A spray boom on our drone is a carbon tube with a 22 mm bore. One hose, 10 mm outside, and two round cables, 3 mm each, enter at its inner end. The boom folds through 124.5 degrees, so hose and cables are tugged and bent there at every transport, and in flight they shake.

Design the piece that sits just inside the tube's end and keeps them off its edge and apart from each other. Measure from the tube's axis; hose above, cables below. It has to stay in place without a screw, since we do not want another hole in the tube. Water and crop chemicals reach it. There are two booms on each of 10,000 aircraft, so 20,000 a year.

A flat rubber disc is enough: it fills the bore, is bonded to it and gives with the hose. EPDM stands water and spray, and 3 mm sheet can be die-cut complete in one stroke.

The hose gets a hole of its own size, 10 mm. The two cables share one of 4.8 mm. Side by side they measure 15.4 mm round, against the hole's 15.1, so the rubber stretches by 2% into an oval and grips them.

The places of the holes follow from sharing out what is left. 22 - 10 - 4.8 leaves 7.2 mm, or three equal webs of 2.4 mm: above the hose, between the holes and below the cables. That puts the hose 3.6 mm above the axis and the cables 6.2 mm below it.

CAD program (CadQuery, mm):

```python
"""Boom bush."""

import cadquery as cq

BOOM_BORE = 22

BOOM_BUSH_T = 3
BOOM_BUSH_HOLES = [(10, 0, 3.6), (4.8, 0, -6.2)]

bush = cq.Workplane("XY").circle(BOOM_BORE / 2).extrude(BOOM_BUSH_T)
for d, x, y in BOOM_BUSH_HOLES:
    bush = bush.cut(cq.Workplane("XY").center(x, y).circle(d / 2).extrude(BOOM_BUSH_T))

result = bush
```
